A pallet changer has a long beam on each side. Its inner half is a flat plate, 6,980 x 450 x 8 mm, standing from 295 to 745 above the floor with its outer face 1,478 from the machine's middle. Design the outer half for the far side.

Pallet rollers load the beam 1,382 from the middle with 27.6 kN, half of a loaded pallet. Legs 120 square stand under it, centred 1,580 out, at most 2,842 apart.

Lengths are from the end at the bed. At 730, 510 high, a 50 shaft passes to a flanged bearing that seats 1,650 out. Its four M14 bolts, 111 apart in a square, screw into a pad inside the beam. The chains pull it toward the bed with 4.0 kN at peak.

At 6,630 sits an emergency stop box: two M5 screws 88 apart, 690 high. Its lead, with an M12 plug, comes out 530 high. Yearly need: 100.

The rollers run 178 mm inboard of the beam's middle, so the beam is twisted as well as bent. A flat plate is weak in twist, but a closed box is over a thousand times stiffer. This half is therefore a C that shuts the plate into a box 450 high and 180 wide.

It is one 6 mm sheet of S235, laser-cut with all its holes and folded twice at an inner radius of 8 on a heavy brake. The two long edges are welded to the plate.

Stress doesn't set the thickness. With the whole 27.6 kN in the middle of the longest span, 27.6 kN x 2,842 mm / 4 over about 900,000 mm³ gives 22 MPa.

The shaft has a 60 hole, 5 clear all round, among four 15.5 holes for the bearing's bolts. A 40 hole passes the stop box's plug. The box's two M5 threads are cut straight into the 6 mm wall.

CAD program (build123d, mm):

```python
"""Far channel. Its end at the bed lies at x = -7870, and the brief's lengths run from there toward -x; y is measured from the machine's middle, z from the floor."""

import math
from build123d import *

SKIN = 2
BED_IN = 1470
CHANGER_SPAN, CHANGER_OUT, CHANGER_Z = (-14850, -7870), 1650, (295, 745)
CHAIN_Z = 510
DRIVE_X = -8600
SHAFT_D = 50
PX = (1, 0, 0)
PY = (0, 1, 0)
UP = (0, 0, 1)
CUT = Mode.SUBTRACT
CLEAR = {3: 3.4, 4: 4.5, 5: 5.5, 6: 6.6, 8: 9, 10: 11, 12: 13.5, 14: 15.5, 16: 17.5, 24: 26}  # ISO 273 medium


def about(middle, size):
    return middle - size / 2, middle + size / 2


def grid(du, dv, middle=(0, 0)):
    return [(u, v) for u in about(middle[0], du) for v in about(middle[1], dv)]


def across(axis, at):
    return {"X": Plane.YZ.offset(at), "Y": Plane.XZ.offset(-at), "Z": Plane.XY.offset(at)}[axis]


def push(sketch, axis, span, mode):
    extrude(sketch, amount=max(span) - min(span), dir={"X": PX, "Y": PY, "Z": UP}[axis], mode=mode)


def rounds(axis, span, diameter, places=((0, 0),), mode=Mode.ADD):
    with BuildSketch(across(axis, min(span)), mode=Mode.PRIVATE) as section:
        with Locations(*places):
            Circle(diameter / 2)
    push(section.sketch, axis, span, mode)


def holes(axis, span, diameter, places=((0, 0),)):
    rounds(axis, span, diameter, places, CUT)


def prism(axis, span, outline, mode=Mode.ADD):
    """An outline of corners (u, v) or (u, v, radius), extruded."""
    with BuildSketch(across(axis, min(span)), mode=Mode.PRIVATE) as section:
        Polygon(*[corner[:2] for corner in outline], align=None)
        for u, v, radius in (corner for corner in outline if len(corner) == 3):
            fillet(section.vertices().sort_by_distance((u, v, 0))[0], radius)
    push(section.sketch, axis, span, mode)


def folded(axis, span, path, thickness=SKIN, radius=None):
    """Sheet bent along a path, which is the face on the outside of the first bend. A third number at a corner is its own inner radius."""
    points = [Vector(*corner[:2]) for corner in path]
    ways = [(b - a).normalized() for a, b in zip(points, points[1:])]
    turns = [math.copysign(1, a.cross(b).Z) for a, b in zip(ways, ways[1:])]
    normals = [Vector(-way.Y, way.X) * turns[0] for way in ways]
    face, back = [], []
    for k, point in enumerate(points):
        before, after = normals[max(k - 1, 0)], normals[min(k, len(ways) - 1)]
        other = point + (before + after) * (thickness / (1 + before.dot(after)))
        radii = [(), ()]
        if 0 < k < len(ways):
            inner = path[k][2] if len(path[k]) == 3 else radius or thickness
            radii = [(inner + thickness,), (inner,)][::int(turns[k - 1] * turns[0])]
        face.append((point.X, point.Y, *radii[0]))
        back.append((other.X, other.Y, *radii[1]))
    prism(axis, span, face + back[::-1])


SENSOR_HOLE = 40
CHANNEL_T = 6
WEB_T = 8
CHANGER_BOX_Y = (BED_IN + WEB_T, CHANGER_OUT - CHANNEL_T)
BEARING_BOLTS = grid(111, 111)
BEARING_HOLE = SHAFT_D + 10
STATION_AT = (-14500, 690)
STATION_SCREWS = [(x, 0) for x in about(0, 88)]
STATION_LEAD = (-14500, 530)


def changer_channel(bore, bolt, bolts):
    low, top = CHANGER_Z
    web = (CHANGER_OUT - CHANNEL_T, CHANGER_OUT)
    with BuildPart() as beam:
        folded("X", CHANGER_SPAN, [(BED_IN + WEB_T, low), (CHANGER_OUT, low), (CHANGER_OUT, top), (BED_IN + WEB_T, top)], CHANNEL_T, 8)
        holes("Y", web, bore, [(DRIVE_X, CHAIN_Z)])
        holes("Y", web, CLEAR[bolt], [(DRIVE_X + x, CHAIN_Z + z) for x, z in bolts])
    return beam.part


with BuildPart() as beam:
    add(changer_channel(BEARING_HOLE, 14, BEARING_BOLTS))
    holes("Y", (CHANGER_BOX_Y[1], CHANGER_OUT), SENSOR_HOLE, [STATION_LEAD])
    holes("Y", (CHANGER_BOX_Y[1], CHANGER_OUT), 5, [(STATION_AT[0] + x, STATION_AT[1]) for x, _ in STATION_SCREWS])

result = beam.part
```
